A laser scanner looks along a horizontal slot in a vehicle's side. This part is the slot's back wall over half the vehicle's length, and carries a lamp.

Datum: the vehicle's mid-length, and the floor.

- Runs from the other half's wall, which ends 1 mm short of mid-length, to a corner piece that starts 2,366 mm along; leave about 2 mm at each joint
- Slot open from 290 to 361 mm high; no screws may show in it
- Posts behind with M5 threads at 12, 1,326 and 2,353 mm along, 277 and 374 mm high
- Lamp lens centred at 2,180 mm, 333 mm high: a raised face 289 × 37 mm on a 314 × 56 mm base, taped on from behind
- A battery pack, its top at 257 mm, slides out underneath
- Carries only itself and the lamp; 60 a year

Nothing loads this wall, so a flat 1.5 mm sheet of DC01 will do, cut by laser and powder-coated grey. It has no bends.

It is 2,363 long, from 1 to 2,364 mm along, which leaves 2 mm at each joint. In height it runs from 268 to 383. That is 22 mm beyond the slot at top and bottom, so both rows of screws are hidden behind the covers above and below. The lower edge still clears the battery by 11 mm.

Six 5.5 mm holes match the posts' threads. The lamp's window is 290 × 38 with corners of radius 8, half a millimetre wider than the lens face on every side. Behind it the lens base overlaps the sheet by 12 mm at the ends and 9 above and below, which is the land for the tape.

The model, in build123d:

```python
"""Plain side liner."""

from build123d import *

HALF_L = 2600
SEAM_GAP = 2
SEAM_BACK = 235
SEAM_Y = HALF_L - SEAM_BACK
LINER_T, LINER_Z, LINER_ROWS = 1.5, (268, 383), (277, 374)  # the liner's screws lie behind the covers below and above the slot
SEAM_SCREW = 12
SKIRT_MID_SCREW = 1326
LAMP_Z = 333
LAMP_SIDE = (2110, 2180)
LAMP_WINDOW = (290, 38)
LAMP_R = 8
CLEAR = {2.2: 2.4, 3: 3.4, 4: 4.5, 5: 5.5, 6: 6.6, 8: 9, 10: 11, 12: 13.5, 16: 17.5}  # ISO 273 medium
CUT = Mode.SUBTRACT


def grid(columns, rows):
    return [(u, z) for u in columns for z in rows]


def oblong(size, radius=0, at=((0, 0),), z=0):
    """Rectangles about the given points, at height z."""
    with BuildSketch(Plane.XY.offset(z)) as sketch:
        with Locations(*at):
            RectangleRounded(*size[:2], radius) if radius else Rectangle(*size[:2])
    return sketch.sketch


def span(x0, x1, y0, y1, radius=0, z=0):
    return oblong((x1 - x0, y1 - y0), radius, [((x0 + x1) / 2, (y0 + y1) / 2)], z)


def boss(d, z0, z1, at=((0, 0),), plane=Plane.XY, mode=Mode.ADD):
    """Cylinders from z0 to z1 above a plane."""
    with Locations(*[plane.location * Pos(x, y, (z0 + z1) / 2) for x, y in at]):
        Cylinder(d / 2, abs(z1 - z0), mode=mode)


def bore(d, z0, z1, at=((0, 0),), plane=Plane.XY):
    boss(d, z0, z1, at, plane, CUT)


SIDE_SPAN = (SEAM_GAP / 2, SEAM_Y - SEAM_GAP / 2)
SIDE_COLUMNS = (SEAM_SCREW, SKIRT_MID_SCREW, SEAM_Y - SEAM_SCREW)
ends = SIDE_SPAN
columns = SIDE_COLUMNS
lamps = LAMP_SIDE[1:]

with BuildPart() as sheet:
    extrude(span(*ends, *LINER_Z), amount=LINER_T)
    bore(CLEAR[5], 0, LINER_T, grid(columns, LINER_ROWS))
    extrude(oblong(LAMP_WINDOW, LAMP_R, grid(lamps, [LAMP_Z])), amount=LINER_T, mode=CUT)

result = sheet.part
```
